Each wing of a drone slides onto a large main tube and then onto a small rear pin, which stops it from twisting. We need the lining that this pin enters.

- The pin is 10 mm across and hard anodised. It stands 26 mm out of the pod's face; the last 8 mm taper to 6 mm.
- The lining starts flush with the wing's root face and is bonded into a 6 mm plywood rib, in a hole of 12.2 mm.
- Worst load is 700 N across the pin, when one lift rotor pulls fully and its partner not at all.
- The wing goes on and off by hand at every outing, with grit about. Play should stay near 0.1 mm a side.
- 300 a year.

Bare plywood would wear oval under a pin that slides in at every outing. A short aluminium tube gives it a hard bore and spreads the load into the rib.

It is sawn from drawn 6061-T6 tube, 12 mm outside, which leaves 0.1 mm all round for adhesive in the rib's hole. The bore is reamed to 10.3 mm. Hard anodising then builds up on the surfaces and brings the play down to about 0.1 mm a side; it also resists grit.

The length is 20 mm. The pin's full diameter reaches 18 mm into it, but the rib backs only the first 6 mm. If all 700 N passes there, the bore sees 700 / (10 × 6) = 11.7 MPa of bearing pressure and the plywood round the tube 700 / (12 × 6) = 9.7 MPa. Both materials stand several times that. The pin's taper finds the bore first, so the tube needs no flare of its own, and a plain 0.85 mm wall is enough.

The model, in FreeCAD:

```python
"""Rear sleeve."""

import FreeCAD as App
import Part
from FreeCAD import Vector

ROOT_X = 120
REAR_JOINER = (705, 431, 10)
SLEEVE_PLAY = 0.15
SLEEVE_WALL = 0.85
REAR_SLEEVE_END = 140


def make_tube(d, wall, length):
    outer = Part.makeCylinder(d / 2, length)
    inner = Part.makeCylinder(d / 2 - wall, length)
    return outer.cut(inner)


def sleeve_section(joiner):
    return joiner[2] + 2 * (SLEEVE_PLAY + SLEEVE_WALL), SLEEVE_WALL


result = make_tube(*sleeve_section(REAR_JOINER), REAR_SLEEVE_END - ROOT_X)
Part.show(result)
```
